Under each motor of a spraying drone is a pod, open below, whose rim runs from 76 mm inward to 42 mm outward of the rotor's axis and is 40 mm wide; this piece closes it and carries the motor's drive. With that axis as datum, the pod has M3 threads at 71.5 mm inward and 37.5 mm outward, ±15.5 mm across, and the drive (80 g, warm, from 16 mm inward to 32 mm outward) has two at 10 mm inward, ±9 mm across, and a groove 4 mm deep right across its underside from 3 to 17 mm outward; the motor's cooling air must enter from below, into a bay that begins 34 mm inward, and leaves by a hole in the bay's roof 27 mm inward. On four of the six pods a spray lance is screwed on from outside with M3 screws at 10 mm outward, ±14 mm across, where the drive hides the inside, and it can twist with 1.1 N·m; 1,200 are needed a year.

A flat lid does all of this, so I laser-cut it from 3 mm 6061-T6, 118 x 40 mm with 3 mm corners. The drive sits flat on the metal, which carries some of its heat to the outside air.

Nobody can hold a nut behind the drive, so the lance's two holes are 4.2 mm for M3 clinch nuts, drilled in a jig because they need a closer size than the laser gives. The nuts stand 1.5 mm proud inside, in the groove under the drive. The twist of 1.1 N·m over their 28 mm spacing is a pull of about 39 N. Every cover has these holes, so one piece serves all six pods.

Two slots of 22 x 4 mm lie across the cover at 21 and 29 mm inward. They open into the bay just inside the drive's inner end, below the hole in the roof, so the air has a short way up to the motor and brushes only the drive's end. Screw holes are 3.4 mm.

The model, in CadQuery:

```python
"""Pod cover."""

import cadquery as cq

M3_CLEAR = 3.4
STANDOFF_D = 4.2
POD_IN = -76
POD_OUT = 42
POD_W = 40
COVER_T, COVER_VENTS, COVER_VENT = 3, (-29, -21), (22, 4)
COVER_HOLES = [(x, y) for x in (POD_IN + 4.5, POD_OUT - 4.5) for y in (-15.5, 15.5)]
DRIVE_HOLES = [(-10, -9), (-10, 9)]
MOUNT_SCREW = 14
ROD_X = 10
MOUNT_HOLES = [(ROD_X, -MOUNT_SCREW), (ROD_X, MOUNT_SCREW)]

cover = (
    cq.Workplane("XY")
    .center((POD_IN + POD_OUT) / 2, 0)
    .rect(POD_OUT - POD_IN, POD_W)
    .extrude(COVER_T)
    .edges("|Z")
    .fillet(3)
)
for d, places in ((M3_CLEAR, COVER_HOLES + DRIVE_HOLES), (STANDOFF_D, MOUNT_HOLES)):
    cover = cover.cut(cq.Workplane("XY").pushPoints(places).circle(d / 2).extrude(COVER_T))

vents = (
    cq.Workplane("XY")
    .pushPoints([(x, 0) for x in COVER_VENTS])  # the motor draws air through these, past the drive's inner end
    .slot2D(*COVER_VENT, angle=90)
    .extrude(COVER_T)
)

result = cover.cut(vents)
```
